A robot's aluminium forearm turns inside a lip seal that keeps welding dust out of its bearing. The seal must not run on the aluminium. Distances are from the bearing's front face, forward along the axis.

- Journal: 60 mm diameter, aluminium, with a shoulder at 14 mm.
- Seal: 68 × 82 × 10, from 2 to 12 mm; it is pushed on from the bearing's side.
- The bearing's inner ring has a 69.6 mm shoulder and is clamped axially against this part.
- Motion: ±180° at up to 340°/s, all day, in fine dust.
- It may not creep on the journal from 0 to 45 °C.
- 1,500 a year.

Dust caught under the lip grinds the track, even at the low speed of π × 0.068 × 57 / 60 = 0.2 m/s. Bearing steel 100Cr6, hardened, resists that. The ring is turned from tube; after hardening its bore is ground, and its track plunge-ground so that no spiral marks pump grease past the lip.

It fills the 14 mm between bearing and shoulder, so it is also the face against which the bearing is clamped. The 68 mm outside stays within the inner ring's shoulder.

The bore is ground to between 59.94 and 59.96 mm, a press fit of 0.04 to 0.06 mm on a 60 mm journal. Hoop stress is at most 0.06 / 60 × 210,000 = 210 MPa, which the hardened ring bears easily. Aluminium grows more than steel, so the grip tightens when warm. At 0 °C it loses about 60 × 20 × 0.00001 = 0.012 mm, and a journal at the bottom of h6 takes another 0.019 mm; of the smallest press, 0.04 mm, 0.009 mm is left, and the axial clamping holds the ring too. Chamfers of 1 mm on the outside ease the seal's lip over the edge.

CAD program (CadQuery, mm):

```python
"""Seal ring. Hard track of the neck seal, and shoulder of the J4 bearing.

Z runs forward along the axis; the bearing's front face is at z = 264.
"""

import cadquery as cq

LEAD = 0.5  # lead-in chamfer, and the break on machined edges that a hand meets
FIT = 0.04
CROSS_ROLLER = dict(bore=60, width=13, x=251)  # RB6013
NECK_SEAL = (68, 82, 10)  # DIN 3760
FOREARM = dict(neck=278)

BEARING_FRONT = CROSS_ROLLER["x"] + CROSS_ROLLER["width"]

result = (
    cq.Workplane("XY", origin=(0, 0, BEARING_FRONT))
    .circle(NECK_SEAL[0] / 2)
    .circle((CROSS_ROLLER["bore"] - FIT) / 2)
    .extrude(FOREARM["neck"] - BEARING_FRONT)
    .edges(cq.selectors.RadiusNthSelector(-1))
    .chamfer(1)
    .edges(cq.selectors.RadiusNthSelector(0))
    .chamfer(LEAD)
)
```
